A drilled oil passage in the aluminium valve block of a prosthetic knee has to be shut at its mouth, in 1,000 knees a year. The mouth is a reamed bore of 7 mm diameter and 7.5 mm depth, with a lead-in cone over its first 0.6 mm and a narrower passage behind it. A flat metal plate is later screwed over the block's face and covers the mouth. The oil behind stands at up to 0.8 MPa, from −10 °C outdoors to 80 °C after hard braking.

The pressure is low: 0.8 MPa on a 7 mm bore pushes with 31 N. The cover plate can hold that, so the plug needs no thread and doesn't spread the wall as an expanding plug would.

It is a plain pin turned from 7075, which expands with the aluminium block. At 6.9 mm across it slides in by hand. Its length of 7.3 mm leaves 0.2 mm in the bore, so the plate seats on the block and not on the plug.

One 5 × 1 mm O-ring seals it. The groove is 5.35 mm across, which leaves 0.825 mm for the 1 mm cord, about 17% squeeze. It lies 4.5 to 5.9 mm from the mouth, well past the lead-in cone. Both ends are chamfered 0.3 mm, and the bore's cone leads the ring in.

CAD program (CadQuery, mm):

```python
"""Bypass plug."""

import cadquery as cq

BYPASS_PLUG_D, BYPASS_PLUG_L = 7, 7.3  # the bore's diameter and the plug's length; an O-ring seals it and the cover plate holds it in, against 31 N
BYPASS_PLUG_GROOVES = [(5.35, 4.5, 5.9)]  # (diameter, from, to)

plug = (
    cq.Workplane("XY")
    .circle((BYPASS_PLUG_D - 0.1) / 2)
    .extrude(BYPASS_PLUG_L)
    .faces("<Z or >Z")
    .edges()
    .chamfer(0.3)
)

for d, start, end in BYPASS_PLUG_GROOVES:
    groove = (
        cq.Workplane("XY", origin=(0, 0, start))
        .circle(BYPASS_PLUG_D)
        .circle(d / 2)
        .extrude(end - start)
    )
    plug = plug.cut(groove)

result = plug
```
